Four castors carry the corners of a low robot. Each must hang beside the end of a suspension beam, and this part joins the two.

Datum: the castor's swivel axis, at the height of the beam's top. "Inward" is toward the wheel axle, "outboard" away from the robot's centreline.
- Castor below the datum plane: four M5 screws on a 46 mm square.
- Beam top, 25 mm wide, its middle 21.5 mm outboard, starting 58 mm inward. M6 threads at 71, 89 and 107 mm inward.
- A frame wall begins 88 mm inward; its outer face is 4 mm outboard.
- A rubber buffer hangs 16 mm above the datum plane; keep at least 9 mm of travel below it.
- Load: 250 N upward at the castor's wheels, which may trail 18 mm further out.
- Left, right, front and rear are all needed: 800 a year in total, indoors.

Only 7 mm of height is free under the buffer, so the part has to be a plate. I take 6 mm S355, laser cut and zinc plated, which leaves 10 mm of travel. Aluminium of that thickness would bend three times as far.

The highest bending moment falls at the M6 hole nearest the castor. There the plate is about 45 mm wide, less the 6.6 mm hole, and the wheels push 89 mm away: 250 N × 89 mm = 22 N m, or some 95 MPa in bending. Steel with a yield of 355 MPa leaves room for the twist from the sideways offset.

Alongside the frame wall the outline is only as wide as the beam; beyond it, it widens to 66 mm to take in the castor's plate. With plain through holes and no countersinks the piece has no top or bottom, so turning it round or over makes all four corners from one drawing. The castor holes are 6 mm for M5.

CAD program (build123d, mm):

```python
"""Castor foot. Lies on the end of the right rear suspension beam (the rocker) and carries the castor; turned round or over for the other three.

x runs from the wheel axle to the rear, y from the robot's centreline to the right, z up from the beam's top.
The castor's swivel axis, the brief's datum, stands at x = 218, y = 112.
"""

from build123d import *

CLEAR = {3: 3.4, 4: 4.5, 5: 5.5, 6: 6.6}
CASTOR_X = 218
CASTOR_Y = 112
CASTOR_HOLES = 46
ROCKER_Y = 133.5
ROCKER_T = 25
ROCKER_IN, ROCKER_OUT = ROCKER_Y - ROCKER_T / 2, ROCKER_Y + ROCKER_T / 2
FOOT_T = 6
FOOT_EDGE = 32
FOOT_KNEE_X = 156
FOOT_NECK_X = 138
FOOT_END_X = 102
FOOT_SCREW_XS = (111, 129, 147)
SIDES = ENDS = (-1, 1)  # left, right; front, rear


def four(x, y):
    return [(e * x, s * y) for s in SIDES for e in ENDS]


def about(centre, x, y):
    return [(centre[0] + u, centre[1] + v) for u, v in four(x / 2, y / 2)]


def rounded_polygon(corners):
    """An outline through (x, y) or (x, y, corner radius)."""
    with BuildSketch(mode=Mode.PRIVATE) as outline:
        with BuildLine():
            Polyline(*[c[:2] for c in corners], close=True)
        make_face()
        for c in corners:
            if len(c) > 2:
                fillet(outline.vertices().sort_by_distance((*c[:2], 0))[0], c[2])
    return outline.sketch


tip, inner = CASTOR_X + FOOT_EDGE, CASTOR_Y - FOOT_EDGE
with BuildPart() as foot:
    with BuildSketch():
        add(rounded_polygon([(tip, ROCKER_OUT, 8), (FOOT_END_X, ROCKER_OUT, 4), (FOOT_END_X, ROCKER_IN, 4), (FOOT_NECK_X, ROCKER_IN, 10), (FOOT_KNEE_X, inner, 10), (tip, inner, 6)]))
        with Locations(*about((CASTOR_X, CASTOR_Y), CASTOR_HOLES, CASTOR_HOLES)):
            Circle(6 / 2, mode=Mode.SUBTRACT)
        with Locations(*[(x, ROCKER_Y) for x in FOOT_SCREW_XS]):
            Circle(CLEAR[6] / 2, mode=Mode.SUBTRACT)
    extrude(amount=FOOT_T)

result = foot.part
```
